In a stair-climbing track, a rail guides the belt from inside. It hangs on cross pins between two plates, and something must keep it central on each pin.

- Pin: 11.98 mm diameter, fixed.
- Plates: 58 mm apart. Rail: 15 mm wide, in the middle.
- The pin's axis lies 15 mm from the belt's inner face. Belt teeth 5.5 mm high pass on both sides of the rail, and the belt may come 1 mm nearer as the rail's facing wears.
- Side thrust from the rail: up to 1,000 N.
- Wet grit; no rotation.
- One on each side of the rail, six pins in a chair: 720 a year.

The room left on each side of the rail is (58 − 15)/2 = 21.5 mm. A plain bush 21.4 mm long fills it and leaves the rail 0.2 mm of play in all. Two bushes each cut 0.2 mm too long, as a common general tolerance allows, would eat 0.4 mm, so the length is held to +0/−0.1 mm. The stack then goes together as long as the errors of the rail's width and the plates' gap take no more than 0.2 mm between them.

The teeth decide the outside. At 15 mm diameter the bush ends 7.5 mm from the belt's face, 2 mm clear of the teeth when new and 1 mm when the facing is worn. The bore is 12.1 mm, to slide over the pin by hand.

That leaves a thin wall, so the thrust needs a look. Inside the 0.3 mm chamfers each end face has 36 mm², and 1,000 N presses it with 28 MPa. Aluminium 6061 takes that easily and does not rust in the wet. Turned from bar, it needs only a bore, a skim and a cut-off.

The part in OpenSCAD (millimetres):

```openscad
// Pin collar.

$fn = 96;

RAIL_W = 15;
ARM_GAP = 58;

PIN_COLLAR_L = (ARM_GAP - RAIL_W) / 2 - 0.1;
bore = 12.1;
outer = RAIL_W;
length = PIN_COLLAR_L;
chamfer = 0.3;

// A tube along Z with all four rims chamfered.
module collar(bore, outer, length, chamfer) {
    inner_r = bore / 2;
    outer_r = outer / 2;
    rotate_extrude()
        polygon([
            [inner_r + chamfer, 0],
            [outer_r - chamfer, 0],
            [outer_r, chamfer],
            [outer_r, length - chamfer],
            [outer_r - chamfer, length],
            [inner_r + chamfer, length],
            [inner_r, length - chamfer],
            [inner_r, chamfer]
        ]);
}

collar(bore, outer, length, chamfer);
```
